Four of these carry the sheet body of a solar cleaning robot on its two frame rails; that makes 1,600 a year.

Measured from the rail's centreline and top face, in mm:
- The rail is 30 wide, with a T-slot for M6 nuts along the middle of its top.
- The body's upright wall has its inner face 57.8 outboard. Two M5 screws come through it from outside, 12 below the rail's top and 20 apart along the rail.
- Only the outside of the wall can be reached when the body goes on. The body's ends stay open until the end housings are fitted; each bracket's middle lies 59 inside one, where a hex key reaches the top of the rail.
- Body, lid and end housings weigh 6 kg together; allow for jolts of 3 g.
- The body's holes and the rails will not line up perfectly along the beam.
- Outdoor air, some spray from below.

An angle joins a top face to a side wall, so I bend one from 2 mm 5052, 36 mm wide. The flat leg covers the rail and reaches out to the wall; the other hangs 26 mm down inside it.

Nobody can hold a nut behind the closed wall. The upright leg therefore has two 6.4 mm holes for M5 clinch nuts, and 2 mm of sheet gives them a grip.

One M6 screw holds the bracket on the rail. Until it is tight, the bracket slides along the slot and turns to meet the body's holes. It is tightened last, through the body's open end.

An upward jolt is the worst: each bracket takes 6 × 9.81 × 3 / 4 = 44 N, about 57 mm from its rail screw. That is 2,500 N mm on the 29.4 x 2 mm left beside the screw hole, or 128 MPa, below the yield of this sheet.

CAD program (CadQuery, mm):

```python
"""Body bracket.

x runs outboard from the robot's middle, y along the rail from the bracket's middle, and z up from the top of the solar module's frame.
The rail's centreline is at x = 126 and its top face at z = 185.
"""

import cadquery as cq

CLEAR = {2.5: 2.7, 3: 3.4, 4: 4.5, 5: 5.5, 6: 6.6, 8: 9}
CLINCH = {2.5: (4.2, 6.3, 1.5), 4: (5.4, 7.9, 2), 5: (6.4, 8.7, 2)}  # hole, body, height
RAIL, RAIL_X, RAIL_H = 30, 126, 155
RAIL_TOP = RAIL_H + RAIL
SHEET, BRACKET_T = 1.2, 2
BODY_W = 370
BRACKET_W = 36
BRACKET_HOLES = 10
BRACKET_SCREW_H = 173
BRACKET_LOW = 161
SIDES = (1, -1)

wall, top = BODY_W / 2 - SHEET - BRACKET_T / 2, RAIL_TOP + BRACKET_T / 2
inner = (wall - BRACKET_T / 2, top - BRACKET_T / 2)
outer = (wall + BRACKET_T / 2, top + BRACKET_T / 2)

# Sheet bent with an inside radius of one thickness.
bracket = (
    cq.Workplane("XZ")
    .polyline([
        (RAIL_X - RAIL / 2, inner[1]),
        inner,
        (inner[0], BRACKET_LOW),
        (outer[0], BRACKET_LOW),
        outer,
        (RAIL_X - RAIL / 2, outer[1]),
    ])
    .close()
    .extrude(BRACKET_W / 2, both=True)
    .edges(cq.selectors.NearestToPointSelector((inner[0], 0, inner[1])))
    .fillet(BRACKET_T)
    .edges(cq.selectors.NearestToPointSelector((outer[0], 0, outer[1])))
    .fillet(2 * BRACKET_T)
)

bracket = (
    bracket.faces(">Z").workplane(origin=(RAIL_X, 0, 0))
    .hole(CLEAR[6])
    .faces(">X").workplane(origin=(0, 0, BRACKET_SCREW_H))
    .pushPoints([(side * BRACKET_HOLES, 0) for side in SIDES])
    .hole(CLINCH[5][0])
)

result = bracket
```
